On the sloping hood of a snow blower, a raised cover carries the tool for clearing a blocked chute. The hood's flat is 3 mm thick and rises forward at 26 degrees. From a datum at the middle of the cover's place, it runs 112 mm down the slope and 97 mm up it, and bumper brackets stand 136 mm to either side near the top. The hood has 4.5 mm holes at 95 mm either side, 45 mm down and 50 mm up. Two clips with feet 22 mm wide and 29 mm long up the slope are to be bonded on, 88 mm either side and 58 mm up the slope; the tool they hold passes about 38 mm above the hood. Users pull the tool out with gloved hands, often in hard frost. Snow should slide off. 3,000 a year.

The clips need a flat, firm base clear of the hood, and the cover should be easy to see. I mould it in yellow ASA, which keeps its colour outdoors, as an open-bottomed shell with 3 mm walls.

It is 266 × 184 mm, 3 mm clear of the bumper brackets on each side, and 22 mm high, which stays well below the tool. From a low edge, sloping facets lead up to the flat top, and the outside edges are blended with a 7 mm radius, so snow has no tall upright wall to pack against. The side walls have 1 degree of draft, and the mould opens straight.

The clips' feet reach 73 mm up the slope, so the top's upper edge lies at 77 mm, and the flat runs to nearly 74 mm, where the blend begins. The feet are thus bonded over their whole length. With the edge 5 mm lower, the flat would end at 69 mm, and some 3.5 mm of each foot would have no base.

Four posts of 8.4 mm diameter stand over the hood's holes and take thread-forming screws from inside the hood. No screw shows, and no hole lets water in from above. The pilot holes stop at the inner face of the top, so the outer skin keeps its full 3 mm.

The part in build123d (millimetres):

```python
"""Top cover."""

import math
from build123d import *

SIDES = (-1, 1)
WALL = 3  # moulded covers
PILOT = {2.9: 2.3, 4.2: 3.3, 4.8: 3.8}  # holes for thread-forming screws
HATCH = (266, 184)
HATCH_H = 22
HATCH_BLEND = 7
HATCH_SCREWS = [(x, y) for x in (-95, 95) for y in (-45, 50)]


def slab(x0, x1, y0, y1, z0, z1):
    return Solid.make_box(x1 - x0, y1 - y0, z1 - z0, Plane((x0, y0, z0)))


def rod(start, way, length, d, end_d=None):
    """A cylinder, or a cone that ends in end_d."""
    plane = Plane(start, z_dir=way)
    return Solid.make_cone(d / 2, end_d / 2, length, plane) if end_d else Solid.make_cylinder(d / 2, length, plane)


def faceted(facets, inside, inset=0.0, r=0.0, mirrored=False):
    """The block that is left round the point inside when each facet (three corners) is cut; edges are blended with r."""
    if mirrored:
        facets = [*facets, *[[(-x, y, z) for x, y, z in f] for f in facets]]
    block, done = slab(*(v + k * 450 for v in inside for k in SIDES)), []
    for a, b, c in ([Vector(p) for p in f] for f in facets):
        out = (b - a).cross(c - a).normalized()
        out = out if out.dot(a - Vector(inside)) > 0 else -out
        if not any((out - n).length < 1e-6 for n in done):
            block = block.split(Plane(a - out * (r or inset), z_dir=out), Keep.BOTTOM)
            done.append(out)
    return block.offset_3d(None, r - inset, kind=Kind.ARC) if r else block


def upright(a, b, z, lean):
    """A facet through the plan points a and b at height z that leans to the left of a-b as it rises."""
    left = Vector(0, 0, 1).cross(Vector(*b) - Vector(*a)).normalized() * math.tan(math.radians(lean))
    return [(*a, z), (*b, z), (a[0] + left.X, a[1] + left.Y, z + 1)]


def level(z):
    return [(0, 0, z), (1, 0, z), (0, 1, z)]


def core_pins(holes):
    """Moulded holes (mouth, way, diameter, depth), which narrow with their draft."""
    add([rod(mouth, way, depth, d, d - 0.02 * depth) for mouth, way, d, depth in holes], mode=Mode.SUBTRACT)


def boss(mouth, way, length, d, lean=0.7):
    """A post with draft that thickens away from its mouth."""
    return rod(mouth, way, length, d, d + 2 * length * math.tan(math.radians(lean)))


def hatch_form(inset=0.0):
    """In the hatch's own frame: z out of the slope, y up it."""
    x, y, lip = HATCH[0] / 2, HATCH[1] / 2, 5
    plan = [(x - 14, -y), (x, -y + 14), (x, y - 10), (x - 10, y)]
    crest = [(x - 36, -y + 36), (x - 26, -y + 46), (x - 26, y - 24), (x - 35, y - 15)]  # the flat reaches past the tool clips' feet
    ring, top = [(-plan[0][0], -y), *plan, (-plan[3][0], y)], [crest[0], *crest]
    return faceted([level(HATCH_H), level(-30), *[upright(a, b, 0, 1) for a, b in zip(ring, ring[1:])],
                    *[[(*a, lip), (*b, lip), (*c, HATCH_H)] for a, b, c in zip(ring, ring[1:], top)]], (0, 0, 0), inset, HATCH_BLEND, True)


with BuildPart() as cover:
    add(hatch_form())
    add([hatch_form(WALL), slab(-200, 200, -200, 200, -50, 0)], mode=Mode.SUBTRACT)
    add([boss((x, y, 0), (0, 0, 1), HATCH_H - 1, 8.4) for x, y in HATCH_SCREWS])
    core_pins([((x, y, 0), (0, 0, 1), PILOT[4.2], HATCH_H - 3) for x, y in HATCH_SCREWS])

result = cover.part
```
